Two temperature probes hang side by side in a heated PVDF acid bath, clamped only at their upper ends. Something must keep their lower ends from swinging into the wafer carrier.

- Probes: 6 mm in diameter, reaching 80 mm below the clamps.
- Axes 13 and 37 mm from the tank's right wall, both 30 mm in front of the rear weir.
- Support them 40 to 55 mm below the clamps.
- A heater's lead rises 8 mm in front of the weir, 30 mm from the wall; keep at least 15 mm in front of the weir free.
- The carrier keeps more than 70 mm away from the weir.
- Each probe must pull out upward for replacement.
- Buffered hydrofluoric acid, up to 85 °C.
- Two per bench, 80 a year.

A small bracket on the tank wall is enough, as the probes only need steadying. It is a PVDF block of 50 × 26 × 8 mm, welded to the wall by one 26 mm end. PVDF stands the hot acid and matches a PVDF tank for welding.

Its two holes are 6.5 mm, so a 6 mm probe slides through by hand and can still move only 0.25 mm to each side. The 8 mm of thickness guides it over more than its own diameter. The outer hole leaves almost 10 mm to the free end, and the block's rear edge stays 17 mm in front of the weir. There is also a 3 mm hole near the wall.

Everything is cut square to the sheet, so it is routed in one set-up.

The model, in FreeCAD:

```python
"""Probe guide. It lies flat, with its free end at x = 0, the end that is welded to the tank's right wall at x = 50, and its rear edge at y = 26."""

import FreeCAD as App
import Part
from FreeCAD import Vector

WEIR_T = 6
TANK_X = 102
PROBES = [(65, 52), (89, 52)]
PROBE_SHELF = ((52, TANK_X), (39, 65), (WEIR_T - 8, WEIR_T))


def size(ends):
    return ends[1] - ends[0]


def across(room):
    """The axis along which a board is thin."""
    return min((2, 1, 0), key=lambda k: size(room[k]))


def extent(room):
    return [ends for k, ends in enumerate(room) if k != across(room)]


def thick(room):
    return size(room[across(room)])


def datum(room):
    """The shift that takes the bench's sizes and leaves the board lying flat, its corner at the origin."""
    u, v = extent(room)
    return Vector(-u[0], -v[0], 0)


def holes(d, points, depth):
    return [Part.makeCylinder(d / 2, depth, Vector(x, y, 0)) for x, y in points]


def board(room, *drilled):
    """A routed rectangular board with (diameter, places) holes."""
    u, v = extent(room)
    part = Part.makeBox(size(u), size(v), thick(room), Vector(u[0], v[0], 0))
    for d, points in drilled:
        part = part.cut(holes(d, points, thick(room)))
    return part.translated(datum(room))


def within(centre, point):
    return (centre[0] + point[0], centre[1] + point[1])


result = board(PROBE_SHELF, (6.5, PROBES), (3, [within(PROBES[1], (8, 0))]))
Part.show(result)
```
